In a walking toy each foot is kept level by a bar parallel to the leg, 97 mm between pivots, that rocks 3 degrees each way; 120,000 a year. Places are outward from the gear frame's plate. The upper pivot is a fixed plastic peg, 4.4 mm across and 5.8 long; a fixed rib 32 mm below it keeps the bar from moving out past about 6.1 mm. The lower pivot is a 3 mm steel pin, 40 mm long and knurled in its middle and, as it also serves at the ankle, near one end, that comes in from the outside; it must be fast in the bar and turn in the foot, whose bosses face each other at -13.1 and +18.9. The frame plate ends 64 mm below the upper pivot; about 67 to 70 mm below it the trunk's floor has a slot from -12.1 to +6.1. Between floor and foot the bar is seen from the front, and should look like a solid leg. A push on the toy's head can pull it with 60 N.

Beside the frame plate there are only 6 mm of room, but below it the bar should fill the slot. So it has two depths: 5 mm at the top, and 17 mm from 65 mm below the pivot, just under the plate's edge. That leaves at least 0.5 mm on each side in the slot.

It is an ABS injection moulding, flat on the outside and cored from the inside to 1.5 mm, which keeps the walls even and avoids sinks. All of it lies in one mould half. As it is even front to back, one shape serves both sides.

The bar is 7.6 mm wide. The upper eye is bored 4.65 mm for an easy fit on the peg, and 60 N puts 60/14.8 = 4 MPa across it.

At the bottom, 5 mm of the bore grip the steel pin with 0.04 mm of interference. More could crack ABS. They lie at the outer face, where the pin comes in, so it meets them at once and slides 22.5 mm through them; its middle knurl bites only at the end of that stroke. Its plain end must go in first, or the other knurl is dragged through the grip and loosens it. The rest of the bore is wider and doesn't rub.

The model, in CadQuery:

```python
"""Link. The inner leg. Origin on its upper pivot, in its flat outer face, which lies 5.4 mm out from the frame plate; x points outward, z up."""

import math
import cadquery as cq

WALL = 1.5
PIN_DRAFT = 0.55  # on bosses, ribs and core pins
INSIDE_R = WALL / 2
PLAY = 0.2
LIGHT_GRIP = 0.04
LEG_LENGTH = 97  # pivot to ankle
LINK_Z = 130
LINK_R = 3.8
LINK_THICK = 5
LINK_DEEP = 17
LINK_STEP_Z = 65
LINK_PEG = 4.4
LINK_SEAT = 5
FOOT_PIN = 3


def tan(degrees):
    return math.tan(math.radians(degrees))


def stadium(x, top, bottom, wide):
    """An upright slot in the plane at x, its end centres at the heights top and bottom."""
    return cq.Workplane("YZ", origin=(x, 0, (top + bottom) / 2)).slot2D(top - bottom + wide, wide, 90)


def bore(start, depth, d, draft, lead):
    """The core of a hole that runs outward from its start, with a lead-in at its mouth."""
    start, way = cq.Vector(*start), cq.Vector(1, 0, 0)
    core = cq.Solid.makeCone(d / 2, d / 2 - depth * tan(draft), depth, start, way)
    mouth = cq.Solid.makeCone(d / 2 + lead, d / 2 - lead / 2, 1.5 * lead, start, way)
    return cq.Workplane(obj=core).union(cq.Workplane(obj=mouth))


step = LINK_STEP_Z - LINK_Z
link = (
    stadium(0, 0, -LEG_LENGTH, 2 * LINK_R)
    .extrude(-LINK_THICK, taper=PIN_DRAFT)
    .union(stadium(0, step - LINK_R, -LEG_LENGTH, 2 * LINK_R).extrude(-LINK_DEEP, taper=PIN_DRAFT))
)
# cored out from the inner side
for top, bottom, deep in ((-LINK_R - 2.2, step + 2.4, LINK_THICK), (step - LINK_R, LINK_R + 1.6 - LEG_LENGTH, LINK_DEEP)):
    link = link.cut(stadium(-deep, top, bottom, 2 * LINK_R - 2.7).extrude(deep - WALL, taper=PIN_DRAFT))
floor_edges = cq.selectors.BoxSelector(
    (-WALL - 0.01, -LINK_R, -LEG_LENGTH), (-WALL + 0.01, LINK_R, 0)
)
link = link.edges(floor_edges).fillet(INSIDE_R)

link = (
    link.cut(bore((-LINK_THICK, 0, 0), LINK_THICK, LINK_PEG + PLAY + 0.05, PIN_DRAFT, lead=0.3))
    .cut(bore((-LINK_DEEP, 0, -LEG_LENGTH), LINK_DEEP - LINK_SEAT, FOOT_PIN + 1.5 * PLAY, PIN_DRAFT, lead=0.3))
    .cut(cq.Workplane("YZ", origin=(0, 0, -LEG_LENGTH)).circle((FOOT_PIN - LIGHT_GRIP) / 2).extrude(-LINK_SEAT))
)

result = link
```
